When a robot finger bends at the knuckle, its tip should curl by the same angle, with no motor of its own. A link that crosses the first bone does this at both ends of the range, straight and at 90 degrees. In between, the pin places below let the tip lag by up to 9 degrees. Thumbs use the same one, so each robot has ten and we need 500 a year.

Take the knuckle axis as datum, with the finger straight down.
- Fixed pin, 2 mm: 4 mm above the knuckle and 4 mm toward the palm.
- Tip joint: 36 mm below the knuckle.
- Moving pin, 2 mm, on the fingertip: 4 mm above the tip joint and 4 mm toward the back of the hand.
- Both joints turn on 3 mm pins that run right across the link's plane. The link must clear them from straight to 90 degrees at each joint.

The slot for the link is 1.8 mm wide. The force along it reaches about 190 N, in either direction: that is a fully bent thumb at its servo's peak of 1.5 N m.

The two pins lie 8 mm apart across the finger and 36 mm along it. A straight bar 2.8 mm wide between them would pass each joint pin with only 0.14 mm to spare. So the link is cranked: it leaves each eye parallel to the finger for about 8 mm and crosses over in between. That leaves 1.1 mm at both joint pins.

The crank costs some bending. Its corner lies about 1.7 mm off the line of force, so 190 N gives roughly 170 MPa in bending and 45 in tension, about 215 together. Annealed stainless 304 may yield at 205, so it has no margin. The sheet must be ordered quarter-hard, which yields at about 515 MPa. It needs no coating that could wear off.

The sheet is 1.5 mm thick, 0.3 less than the slot. The shape is flat, so it is laser-cut. The eyes are 5 mm across and reamed in a jig to 2.05 mm, because their play adds up at the fingertip. Tumbling takes off the burrs.

The part in build123d (millimetres):

```python
"""Finger link. From the frame's pin, at the origin, across to the fingertip's. It is cranked to pass both joint pins."""

import math
from build123d import *

PHALANX = 36
LINK_PIN = 4  # the crossed link's pins lie this far from their joints, both ways
CUT = Mode.SUBTRACT


def facing(plane, wire):
    face = Face(wire)
    return plane * (face if face.normal_at().Z > 0 else -face)


def profile(plane, *corners):
    """A polygon on the plane; a corner (u, v, r) is rounded."""
    points, ends, edges = [Vector(*corner[:2]) for corner in corners], [], []
    for k, corner in enumerate(corners):
        here = points[k]
        back, ahead = (points[k - 1] - here).normalized(), (points[(k + 1) % len(points)] - here).normalized()
        radius, half = corner[2] if len(corner) > 2 else 0, math.radians(back.get_angle(ahead)) / 2
        ends.append((here + back * radius / math.tan(half), here + ahead * radius / math.tan(half)))
        if radius:
            edges.append(Edge.make_three_point_arc(ends[k][0], here + (back + ahead).normalized() * radius * (1 / math.sin(half) - 1), ends[k][1]))
    edges += [Edge.make_line(ends[k - 1][1], ends[k][0]) for k in range(len(ends)) if (ends[k - 1][1] - ends[k][0]).length > 1e-6]
    return facing(plane, Wire.combine(edges)[0])


x, z = 2 * LINK_PIN, -PHALANX
with BuildPart() as link:
    with BuildSketch():
        add(profile(Plane.XY, (-1.4, 0), (-1.4, -8.3, 6), (x - 1.4, z + 7.7, 6), (x - 1.4, z), (x + 1.4, z), (x + 1.4, z + 8.3, 6), (1.4, -7.7, 6), (1.4, 0)))
        with Locations((0, 0), (x, z)):
            Circle(2.5)
            Circle(1.025, mode=CUT)
    extrude(amount=1.5)

result = link.part
```
